Folding quadcopter arm carrying a motor and a rotor. Origin on the rotor's axis at the arm's underside; X outward, Z up; mm.

- Hinge axis (−71, 5.5), between z 5 and 14: spigot 6.95 × 1.6 high below, 3.4 post through. It folds 111°. A sprung tooth, nose radius 0.3, free at 4.7 from the axis, z 6.4 to 9, must hold it at both ends; it stands at 201° (open) and 90° (folded) from X.
- Motor: 8 × 16 can, x −26 to −10, axis z 5.4, fitted from below; needs air. Pinion to x −5.8.
- Two 0.7 leads leave through the hinge's top.
- Bush 4 × 2 at z 2 to 4; crown wheel 14.9 across above.
- Gear cap seats at z 10.5; 1.4 screws at (0, ±9.5) pass through into the undercover.
- Undercover, top z 1.15, and z 6.15 in the neck. Round the rotor's axis it has a 15.7 ring up to z 2.6; 3.4 posts up to z 6 take the cap's screws. Its own screws, at (−36, 0), (−50.5, 0), pass through bosses up to z 2.35.
- Guard hook 1.2 × 6 at the tip.
- Thrust 0.5 N, torque 4.2 mN·m; 300,000 yearly.

Everything enters from below or above, so the arm is an ABS channel, open downwards and moulded without slides. Walls are 1.0 mm, and 1.6 mm in the neck, which meets the body's stops. The top rises from z 11.5 at the pod to z 14.4 at the root, where thrust bends the arm most.

Two narrow cradles, 0.06 mm tight, grip the can; between them air passes along its sides from the roof vents. The bush's seat is 3.98 mm wide with a shoulder below.

The hinge barrel is 9.2 mm across, with a 7.1 mm bore for the spigot. Inside, a sleeve with a 3.7 mm bore surrounds the post and keeps the leads off it. They are laid in through a 1.1 mm slit and leave by a window in the top. Two low bumps on the barrel bend the tooth back just before each end; it then presses on the bump's far flank, which holds the arm. A loop at the tip has a slot 1.6 × 7.2 mm for the guard.

CAD program (build123d, mm):

```python
"""Rear right arm."""

import math
from collections import namedtuple
from functools import cache
from build123d import *

WALL, SKIN, RIB, FINE_RIB = 1.0, 1.15, 1.0, 0.9  # arms; shells and covers; ribs in the shells; ribs in the arms, as thin as ABS fills
DRAFT, FINE_DRAFT = 1.0, 0.6  # degrees: skins; ribs, bosses and bores
CORNER, ROOT = 0.5, 0.3  # inside radii: between walls; at the roots of small ribs and bosses
SHUT_OFF = 3  # degrees: the edges of gaps and notches, beside which the mould's halves shut on each other
SIDES = (1, -1)  # left, right
Screw = namedtuple("Screw", "d head height pilot clear seat boss")
SMALL = Screw(1.4, 2.7, 1.16, 1.1, 1.6, 3.0, 3.4)
Arm = namedtuple("Arm", "hinge floor heading fold reach offset root neck inner outer")
FRONT = Arm((19, 23.3), 34, 58, 122, 77.8, 4.4, -62, (3.5, 11.5), ((-64, 4.8, 6), (-77, 8.5)), ((-67, -4.7, 8), (-80, 1)))
REAR = Arm((-47, 21), 8, 111, -111, 71, 5.5, -54.5, (5, 14), ((-59.5, 4.8, 8), (-69.4, 9.3)), ((-64, -4.7, 14), (-73.6, 2.3)))
ARM_TIP, ARM_ROOT = (5.8, 11.5), (4.8, 14.4)  # half width, depth
BARREL_D, SPIGOT_D, SPIGOT_H, PIVOT_PLAY = 9.2, 6.95, 1.6, 0.1
PIVOT_D, SLEEVE_D = 3.4, 5.5  # the top cover's post, and the barrel's sleeve round it, which keeps the motor's leads off it
BUMP_R, HOLD_RAMP, BACK_RAMP = 5.3, 30, 34
TOOTH_R = 4.7
DETENT_NOSE = 0.3
DETENT_PRELOAD = 0.4
Finger = namedtuple("Finger", "width root tip tooth")  # y at the root and at the tip, from the body's middle; z of the tooth, from the ground (the arm's underside lies at its 'floor')
FINGERS = {FRONT: Finger(9, (11, 13.3), (11.95, 13.46), (40, 43)), REAR: Finger(10.6, (13.3, 15), (14.1, 15.16), (14.4, 17))}
NECK_WALL = 1.6
LEAD_WINDOW, LEAD_SLIT = (100, 146), 1.1  # where the leads rise out of the barrel; they are laid in through a slit at the window's end
VENTS, VENT_Y, VENT = (-26, -21.7, -17.4, -13.1), 2.2, (2.1, 1.3)
POD_D, POD_RIM, EAR_Y, EAR_Z = 18, 10.5, 9.5, 6
POD_BORE = 15.8
POD_FLOOR = (4.5, 5.4)
LOOP, LOOP_H, LOOP_SLOT = ((2.6, 8.3), (11.8, 4.7, 1.5)), 7.5, ((8, 4.4), (10.7, 3.6, 0.5))  # takes a clip-on guard
COVER_SCREW_X, COVER_SCREW_SEAT = -36, 1.2
MOTOR_D = 8
MOTOR_L = 16
MOTOR_FACE = -10
MOTOR_Z = 5.4
CRADLES, MOTOR_GRIP = ((-11.6, -9.8), (-24.4, -23.3)), 0.06  # the can is pushed into two cradles of the arm, and the undercover's saddles shut them; between them air passes down both its sides
PINION_X, PINION_L = -9, 3.2
BUSH_BORE, BUSH_D, BUSH_L, BUSH_Z, BUSH_GRIP = 2, 4, 2, (2, 12), 0.02  # the grip strains the seats by 0.5%; collar and wheel keep the bushes on their shoulders


def slope(degrees):
    return math.tan(math.radians(degrees))


def polar(r, degrees, about=(0, 0)):
    return about[0] + r * math.cos(math.radians(degrees)), about[1] + r * math.sin(math.radians(degrees))


def rect(x0, x1, y0, y1, r=0):
    return [(x0, y0, r), (x1, y0, r), (x1, y1, r), (x0, y1, r)]


def pad(at, length, width, r=0):
    return rect(at[0] - length / 2, at[0] + length / 2, at[1] - width / 2, at[1] + width / 2, r)


def slot(at, length, width):
    return pad(at, length, width, 0.45 * min(length, width))


def strip(a, b, width=RIB):
    n = (Vector(b) - Vector(a)).normalized().rotate(Axis.Z, 90) * (width / 2)
    return [(p[0] + k * n.X, p[1] + k * n.Y) for p, k in ((a, -1), (b, -1), (b, 1), (a, 1))]


def sided(points, side):
    return [(p[0], side * p[1], *p[2:]) for p in points]


def both(half):
    return [*half, *sided(half, -1)[::-1]]


def outline(points, z=0, inset=0):
    """The closed line through corners (x, y) or (x, y, radius) at height z, moved in by inset."""
    at = [Vector(p[0], p[1], z) for p in points]
    turn = math.copysign(1, sum(a.cross(b).Z for a, b in zip(at, at[1:] + at[:1])))
    edges, ends = [], []
    for k, p in enumerate(points):
        a, b = (at[k] - at[k - 1]).normalized(), (at[(k + 1) % len(at)] - at[k]).normalized()
        corner = at[k] + Vector(0, 0, turn).cross(a + b) * (inset / (1 + a.dot(b)))
        if len(p) > 2 and p[2]:
            r, half = max(p[2] - inset * math.copysign(1, turn * a.cross(b).Z), 0.1), math.acos(a.dot(b)) / 2
            ends.append((corner - a * r * math.tan(half), corner + b * r * math.tan(half)))
            edges.append(Edge.make_three_point_arc(ends[-1][0], corner + (b - a).normalized() * r * (1 / math.cos(half) - 1), ends[-1][1]))
        else:
            ends.append((corner, corner))
            edges.append(None)
    lines = [Edge.make_line(ends[k - 1][1], ends[k][0]) for k in range(len(ends))]
    return Wire([e for pair in zip(lines, edges) for e in pair if e])


class Prism(BasePartObject):
    """An outline, true to size at z0, that narrows by its draft toward z1 (or ends as the outline 'to')."""

    def __init__(self, points, z0, z1, draft=FINE_DRAFT, inset=0, to=None, on=Plane.XY, mode=Mode.ADD):
        first = outline(points, z0, inset)
        if to or draft:
            solid = Solid.make_loft([first, outline(to, z1, inset) if to else outline(points, z1, inset + abs(z1 - z0) * slope(draft))], ruled=True)
        else:
            solid = Solid.extrude(Face(first), (0, 0, z1 - z0))
        super().__init__(Part() + solid.moved(on.location), mode=mode)


class Post(BasePartObject):
    """A round boss, pin or hole, d across at z0, that narrows by its draft toward z1."""

    def __init__(self, at, d, z0, z1, draft=FINE_DRAFT, on=Plane.XY, mode=Mode.ADD):
        foot, h = Plane((at[0], at[1], z0), z_dir=(0, 0, z1 - z0)), abs(z1 - z0)
        solid = Solid.make_cone(d / 2, d / 2 - h * slope(draft), h, foot) if draft else Solid.make_cylinder(d / 2, h, foot)
        super().__init__(Part() + solid.moved(on.location), mode=mode)


class Web(Prism):
    """A side view (x, z) carried across from y0 to y1."""

    def __init__(self, profile, y0=-40, y1=40, inset=0, mode=Mode.ADD):
        super().__init__(profile, -y0, -y1, 0, inset, on=Plane.XZ, mode=mode)


class Turned(BasePartObject):
    """A half section (r, z) turned about an upright axis."""

    def __init__(self, profile, at=(0, 0), mode=Mode.ADD):
        solid = Solid.revolve(Face(outline(profile)).moved(Plane.XZ.location), 360, Axis.Z)
        super().__init__(Part() + solid.moved(Pos(at[0], at[1])), mode=mode)


CUT, KEEP = Mode.SUBTRACT, Mode.INTERSECT


def pilot_hole(at, screw, mouth, floor):
    Post(at, screw.pilot + abs(floor - mouth) * slope(FINE_DRAFT), mouth, floor, mode=CUT)
    Post(at, screw.d + 0.2, mouth, mouth + math.copysign(0.25, floor - mouth), 45, mode=CUT)


def arm_plan(arm):
    return [(-5, ARM_TIP[0]), *arm.inner, *arm.outer[::-1], (-5, -ARM_TIP[0])]


def neck_z(arm):
    return arm.floor + arm.neck[0], arm.floor + arm.neck[1]


def arm_top(arm, x):
    return ARM_TIP[1] + (ARM_ROOT[1] - ARM_TIP[1]) * (x + POD_D / 2) / (arm.root + POD_D / 2)


def arm_under(arm):
    """The arm's lower edge, which rises to the neck."""
    return [(30, SKIN), (arm.root + 0.5, SKIN), (arm.root + 0.5 + SKIN - arm.neck[0], arm.neck[0]), (-100, arm.neck[0])]


def arm_roof(arm, inset=0):
    step = arm.root - 0.8 * (ARM_ROOT[1] - arm.neck[1]) - 1
    return [(-100, -5), (0, -5), (0, arm_top(arm, 0) - inset), (arm.root + inset / 2, ARM_ROOT[1] - inset), (step + inset / 2, arm.neck[1] - inset), (-100, arm.neck[1] - inset)]


def barrel_at(arm):
    return -arm.reach, arm.offset


def bumps(arm):
    """The barrel's two bumps: the frame's tooth clicks over one just before each stop, and stays on its flank."""
    crest = BUMP_R - DETENT_NOSE
    hold = (TOOTH_R + DETENT_PRELOAD + DETENT_NOSE) * math.cos(math.radians(HOLD_RAMP)) - DETENT_NOSE
    steep = math.degrees(math.acos((hold - DETENT_NOSE) / crest))
    back = crest * math.cos(math.radians(BACK_RAMP)) + DETENT_NOSE
    apex = polar(DETENT_NOSE / math.cos(math.radians(steep + BACK_RAMP) / 2), (BACK_RAMP - steep) / 2, (crest, 0))
    draft = (sum(FINGERS[arm].tooth) / 2 - neck_z(arm)[0]) * slope(FINE_DRAFT)  # true to size at the tooth's height
    for stop, way in ((90, 1), (90 + abs(arm.fold), -1)):
        with Locations(Pos(barrel_at(arm)) * Rot(0, 0, stop + way * (steep - HOLD_RAMP))):
            Prism(sided([polar(hold, -steep), (*apex, DETENT_NOSE), polar(back, BACK_RAMP)], way), *arm.neck, inset=-draft)


def motor_seat():
    """A cradle's opening (y, z), with its lead-in."""
    r = (MOTOR_D - MOTOR_GRIP) / 2
    half = [(r + 0.4, MOTOR_Z - 2.1), (r, MOTOR_Z - 1), (r, MOTOR_Z)]
    return [*half, *((-y, z) for y, z in half[::-1])]


def spigot_room(mode):
    Turned([(3.05, 0), (POD_BORE / 2 + 0.3, 0), (POD_BORE / 2 + 0.3, SKIN), (POD_BORE / 2 + 0.03, SKIN + 0.3), (POD_BORE / 2, POD_FLOOR[0], CORNER), (3.1, POD_FLOOR[0], CORNER)], mode=mode)


def cover_screws(arm):
    return (COVER_SCREW_X, 0), (arm.root + 4, 0)


def arm_vents(z0, z1):
    with Locations([(x, side * VENT_Y) for x in VENTS for side in SIDES]):
        Prism(slot((0, 0), *VENT), z0, z1, 0, mode=CUT)


def pinion_window(mode):
    Prism(rect(MOTOR_FACE - 0.5, PINION_X + PINION_L + 0.8, -2.35, 2.35), MOTOR_Z + 2.4, 0, -SHUT_OFF, mode=mode)


def lead_slit(arm, mode):
    Prism(strip(barrel_at(arm), polar(6, LEAD_WINDOW[1], barrel_at(arm)), LEAD_SLIT), arm.neck[1] + 0.1, arm.neck[0] - 0.1, -SHUT_OFF, mode=mode)


def ear_notches(mode):
    for side in SIDES:
        Prism(sided(rect(-1.85, 1.85, EAR_Y - 1.9, 13), side), EAR_Z, 0, -SHUT_OFF, mode=mode)


def arm_channel(arm, wall):
    """The room under the arm's roof and between walls so thick, with round corners."""
    with BuildPart() as channel:
        Prism(arm_plan(arm), 0, 16, DRAFT, wall - SKIN * slope(DRAFT))
        Web(arm_roof(arm, WALL), mode=KEEP)
        roof = channel.faces().filter_by(lambda f: f.normal_at().Z > 0.3)
        fillet([e for e in roof.edges() if abs((e % 0.5).X) > 0.5 and (e @ 0.5).X > 2 - arm.reach], CORNER)
    return channel.part


@cache
def arm_part(arm):
    low, high = arm.neck
    with BuildPart() as room:
        add(arm_channel(arm, WALL))
        Post(barrel_at(arm), SPIGOT_D, high - 1.6, 20, 0, mode=CUT)
        with BuildPart(mode=CUT):  # thicker walls in the neck, which meets the stop
            Prism(rect(-100, arm.root + 1, -12, 12), low + SKIN + 0.15, 16, -DRAFT)
            add(arm_channel(arm, NECK_WALL), mode=CUT)
        for x0, x1 in CRADLES:
            Prism(rect(x0, x1, -6, 6), MOTOR_Z - 2, 16, -FINE_DRAFT, mode=CUT)
        for at in cover_screws(arm):
            Post(at, SMALL.boss - 0.4, COVER_SCREW_SEAT + SKIN, 16, -FINE_DRAFT, mode=CUT)
        roof = room.faces().filter_by(lambda f: f.normal_at().Z > 0.99 and f.center().Z > 10)
        fillet([e for e in roof.edges() if arm.root + 2 < (e @ 0.5).X < MOTOR_FACE - 1 and abs((e @ 0.5).Y) < 2.5], ROOT)  # roots of the cradles and bosses
        (x0, _), (x1, _) = cover_screws(arm)
        for way in SIDES:  # cross bracing under the roof
            Prism(strip(((x0 + x1) / 2 - 4.5, way * 4.6), ((x0 + x1) / 2 + 4.5, -way * 4.6), FINE_RIB), 9.5, 16, -FINE_DRAFT, mode=CUT)
        fillet([e for e in room.edges() if abs((e % 0.5).Z) > 0.9 and math.dist(tuple(e @ 0.5)[:2], ((x0 + x1) / 2, 0)) < 1], CORNER)
        Prism(motor_seat(), MOTOR_FACE - MOTOR_L, MOTOR_FACE + 0.1, 0, on=Plane.YZ)
        Post((0, MOTOR_Z), MOTOR_D - MOTOR_GRIP, MOTOR_FACE - MOTOR_L, MOTOR_FACE + 0.1, 0, on=Plane.YZ)
        Prism(rect(MOTOR_FACE + 0.1, 5, -8, 8), -1, 16, -FINE_DRAFT, mode=CUT)
        Prism(rect(MOTOR_FACE - MOTOR_L - 1.1, MOTOR_FACE - MOTOR_L - 0.1, -0.5, 0.5), MOTOR_Z + 1, 16, -FINE_DRAFT, mode=CUT)
    with BuildPart() as part:
        Prism(arm_plan(arm), SKIN, 16, DRAFT)
        Web(arm_roof(arm), mode=KEEP)
        fillet([e for e in part.faces().filter_by(lambda f: 0.9 < f.normal_at().Z < 0.9999 and f.center().X > arm.root)[0].edges() if e.length > 20], 0.6)
        Web([*arm_under(arm), (-100, -5), (30, -5)], mode=CUT)
        Post(barrel_at(arm), BARREL_D, low, high, DRAFT)
        bumps(arm)
        Prism(both(LOOP), SKIN, LOOP_H, DRAFT)
        Prism(both(LOOP_SLOT), SKIN, LOOP_H, -FINE_DRAFT, mode=CUT)
        Post((0, 0), POD_D + 0.2, SKIN, POD_RIM, DRAFT)
        for side in SIDES:
            Post((0, side * EAR_Y), SMALL.boss + 0.1, EAR_Z, POD_RIM, DRAFT)
        add(room.part, mode=CUT)
        Post((0, 0), POD_D + 0.2, POD_RIM, 16, -FINE_DRAFT, mode=CUT)
        seat, mouth = (BUSH_D - BUSH_GRIP) / 2, BUSH_Z[0] + BUSH_L
        Turned([(0, BUSH_Z[0]), (seat, BUSH_Z[0]), (seat, mouth - 0.3), (seat + 0.17, mouth), (seat + 0.22, POD_FLOOR[1]), (POD_BORE / 2 + 0.05, POD_FLOOR[1], CORNER), (8.02, POD_RIM + 0.1), (0, POD_RIM + 0.1)], mode=CUT)  # gear room and the lower bush's seat
        spigot_room(CUT)
        Post((0, 0), BUSH_BORE + 0.6, 0, 3, 0, mode=CUT)
        pinion_window(CUT)
        ear_notches(CUT)
        for side in SIDES:
            Post((0, side * EAR_Y), SMALL.clear, POD_RIM, EAR_Z, mode=CUT)
        arm_vents(MOTOR_Z + 4.3, 16)
        for at in cover_screws(arm):
            pilot_hole(at, SMALL, COVER_SCREW_SEAT + SKIN, arm_top(arm, at[0]) - WALL)
        barrel, bore, (start, end) = barrel_at(arm), SPIGOT_D + PIVOT_PLAY + 0.05, LEAD_WINDOW
        with BuildPart(mode=CUT):  # the barrel's bore, and the leads' way up round the sleeve
            Post(barrel, bore, low - 0.1, high - 1.6)
            with BuildPart():
                Post(barrel, bore - 0.05, high - 2, high, 0)
                Prism([barrel, polar(6, start, barrel), polar(6, end, barrel)], high - 2, high, 0, mode=KEEP)
        lead_slit(arm, CUT)
        Post(barrel, SLEEVE_D - 0.1, low + SPIGOT_H + 0.15, high, -0.5)
        Post(barrel, PIVOT_D + 3 * PIVOT_PLAY, high, low, mode=CUT)
        Post(barrel, PIVOT_D + 3 * PIVOT_PLAY + 0.6, high, high - 0.6, 30, mode=CUT)
    return part.part


def on(body, *points):
    return [(body, p) for p in points]


result = arm_part(REAR)
```
